Along each side of a generator set's skid the top rail overhangs a recessed web, and three of these stiffeners a side prop the rail on the runner below. Measured from the ground, the runner's top is at 8 mm and the rail's underside at 345 mm; the web's outer face lies 70 mm inside the skid's outer face, beyond which nothing may stand. The rail's lower outer edge is a bend with an outside radius of 14 mm. With fuel the set weighs about 6 t (59 kN), so a stiffener sees 10 kN if the six carry it all, and since it stands in rain and mud on building sites, water must not collect behind it; 1,800 are needed a year.

The job is a prop between rail and runner that also ties both to the web. A channel folded from 5 mm S235 does this with two bends: its two legs meet the web, and its ends meet rail and runner, all in reach of a welding torch.

It is 337 mm high, which fills the space from 8 to 345 mm, and 150 mm wide. At 66 mm deep its face stays 4 mm inside the skid's outer face, which leaves a ledge for the weld and keeps the bead within the skid's width. At the top there is no ledge: the face stands under the rail's bend, which leaves a gap of 4.2 mm at its outside and 0.9 mm at its inside, and the bead must fill this groove.

Strength is ample: the legs alone have 2 x 66 x 5 = 660 mm², so 10 kN gives 15 MPa.

With the web behind it the channel forms a closed pocket. A scallop in the foot of the face, 92 mm wide and 25 mm high, lets water run out over the runner. Without it, water would stand 77 mm deep, up to the lower of the two 55 mm holes in the face. The top edge has a scallop too.

CAD program (build123d, mm):

```python
"""Skid stiffener."""

import math
from build123d import *

X, Y, Z = Vector(1, 0, 0), Vector(0, 1, 0), Vector(0, 0, 1)
CUT = Mode.SUBTRACT
BEND_R = {1: 1, 1.5: 1.5, 2: 2, 3: 3, 4: 4, 5: 5, 6: 8, 8: 10, 10: 12, 20: 32}  # inside radius by thickness
WIDTH = 1600
HALF_W = WIDTH / 2
RAIL_Z = 345
WEB_Y = 730  # outer face of the recessed web
RUNNER_T = 8
STIFFENER_W = 150
STIFFENER_HOLE_ZS, STIFFENER_HOLE_D = (113, 235), 55


def size(span):
    return span[1] - span[0]


def across(way, level):
    """The sketch plane square to X (y, z), Y (x, z) or Z (x, y)."""
    return Plane.YZ.offset(level) if way == X else Plane.XZ.offset(-level) if way == Y else Plane.XY.offset(level)


def rods(points, way, d, length, mode=Mode.ADD):
    with Locations(*[Plane(p, z_dir=way) for p in points]):
        Cylinder(d / 2, length, align=(Align.CENTER, Align.CENTER, Align.MIN), mode=mode)


def drill(points, way, d, depth):
    rods(points, way, d, depth, CUT)


def folded(points, t, way, span, radius=None):
    """Bent sheet. The points are the sharp corners of one face; the metal lies to their left."""
    corners = [Vector(p) for p in points]
    runs = [(b - a).normalized() for a, b in zip(corners, corners[1:])]
    edges, ends = [], []
    for inset in (0, t):
        last = first = corners[0] + Z.cross(runs[0]) * inset
        for corner, a, b in zip(corners[1:], runs, runs[1:]):
            hand = math.copysign(1, a.cross(b).Z)
            r = (radius or BEND_R[t]) + t * (hand > 0)
            centre = corner - a * r * math.tan(math.radians(a.get_angle(b)) / 2) + Z.cross(a) * r * hand
            arc = [centre - Z.cross(v).normalized() * (r * hand - inset) for v in (a, a + b, b)]
            edges += [Edge.make_line(last, arc[0]), Edge.make_three_point_arc(*arc)]
            last = arc[2]
        ends.append((first, corners[-1] + Z.cross(runs[-1]) * inset))
        edges.append(Edge.make_line(last, ends[-1][1]))
    section = Face(Wire(edges + [Edge.make_line(a, b) for a, b in zip(*ends)]))
    extrude(across(way, min(span)) * section, abs(size(span)), dir=way)


deep, half = HALF_W - WEB_Y - 4, STIFFENER_W / 2
with BuildPart() as stiffener:
    folded([(-half, 0), (-half, -deep), (half, -deep), (half, 0)], 5, Z, (RUNNER_T, RAIL_Z))
    drill([(0, -deep, z) for z in STIFFENER_HOLE_ZS], Y, STIFFENER_HOLE_D, 5)
    drill([(0, -deep, RAIL_Z + 22), (0, -deep, RUNNER_T - 30)], Y, 110, 5)  # scallops in the top and foot of the face; the lower one lets water out

result = stiffener.part
```
